Two small gearmotors turn an inspection camera, one for roll and one for tilt. Both should use the same pinion, 200 a year in all.

The motor's shaft is 3 mm thick with a flat 0.5 mm deep, and stands 8.7 mm out of the motor. In the roll drive the pinion meets a 76-tooth gear at 24 mm centres, in the tilt drive a 40-tooth gear at 15 mm. Both gears are module 0.5, 20° pressure angle, 4 mm wide, in brass. The tilt drive has two more meshes behind this one, and the picture should not wobble, so play matters.

A slip clutch limits the shaft to about 0.4 N m. Speeds are below 25 rpm, in dry, sealed air.

Both centre distances ask for the same wheel: 2 x 24 / 0.5 − 76 = 20 teeth, and 2 x 15 / 0.5 − 40 = 20.

At 0.4 N m the teeth push with 0.4 / 0.005 = 80 N. Over 4 mm of width that bends them with 80 / (4 x 0.5 x 0.32) = 125 MPa, under half of what drawn brass yields at. Steel isn't needed, and brass turns and hobs quickly. The pinion is as wide as its mates, with no hub.

To keep play small, each tooth is thinned by only 0.015 mm. The bore is 3.04 mm and is broached with a flat that has 0.02 mm of room on the shaft's. It slides on by hand, and retaining compound must fill what is left. Dry, the pinion would rock on the flat by at least 2°, which is 0.18 mm at the teeth and far more than their own play, and nothing else would keep it from sliding off. Between bore and tooth roots there is 2.9 mm of metal, so the flat doesn't weaken the teeth.

The model, in FreeCAD:

```python
"""Pinion."""

import math
import FreeCAD as App
import Part
from FreeCAD import Vector

SIDES = (1, -1)  # left, right
SMALL_M = 0.5
SMALL_W = 4
PINION_TEETH = 20
SMALL_PLAY = 0.015
HEAD_MOTOR_SHAFT = (3, 8.7, 0.5)


def spur_flank(module, teeth, play):
    """Root, start, middle and tip of an involute flank of 20 degrees, as radius and angle from the tooth's middle."""
    pitch = module * teeth / 2
    base, root, tip = pitch * math.cos(math.radians(20)), pitch - 1.25 * module, pitch + module
    involute = lambda r: math.tan(a := math.acos(base / r)) - a
    angle = lambda r: (math.pi * module / 2 - play) / (2 * pitch) + involute(pitch) - involute(max(r, base))
    start = max(base, root)
    return [(r, angle(r)) for r in (root, start, (start + tip) / 2, tip)]


def spur(module, teeth, play):
    """The outline of a spur gear, with a tooth on x."""
    root, start, middle, tip = spur_flank(module, teeth, play)

    def at(p, way, k):
        a = 2 * math.pi * k / teeth + way * p[1]
        return Vector(p[0] * math.cos(a), p[0] * math.sin(a), 0)

    left, right = SIDES
    edges = []
    for k in range(teeth):
        if start[0] > root[0]:
            edges.append(Part.LineSegment(at(root, right, k), at(start, right, k)).toShape())
        edges.append(Part.Arc(at(start, right, k), at(middle, right, k), at(tip, right, k)).toShape())
        edges.append(Part.Arc(at(tip, right, k), at(tip, 0, k), at(tip, left, k)).toShape())
        edges.append(Part.Arc(at(tip, left, k), at(middle, left, k), at(start, left, k)).toShape())
        if start[0] > root[0]:
            edges.append(Part.LineSegment(at(start, left, k), at(root, left, k)).toShape())
        edges.append(Part.Arc(at(root, left, k), at(root, 0, k + 0.5), at(root, right, k + 1)).toShape())
    return Part.Face(Part.Wire(edges))


PINION_BORE, PINION_FLAT = HEAD_MOTOR_SHAFT[0] + 0.04, HEAD_MOTOR_SHAFT[0] / 2 - HEAD_MOTOR_SHAFT[2] + 0.02


def make_pinion():
    gear = spur(SMALL_M, PINION_TEETH, SMALL_PLAY).extrude(Vector(0, 0, SMALL_W))
    bore = Part.makeCylinder(PINION_BORE / 2, SMALL_W)
    panel = Part.makeBox(PINION_FLAT + PINION_BORE, 2 * PINION_BORE, SMALL_W, Vector(-PINION_BORE, -PINION_BORE, 0))
    return gear.cut(bore.common(panel))


result = make_pinion()
Part.show(result)
```
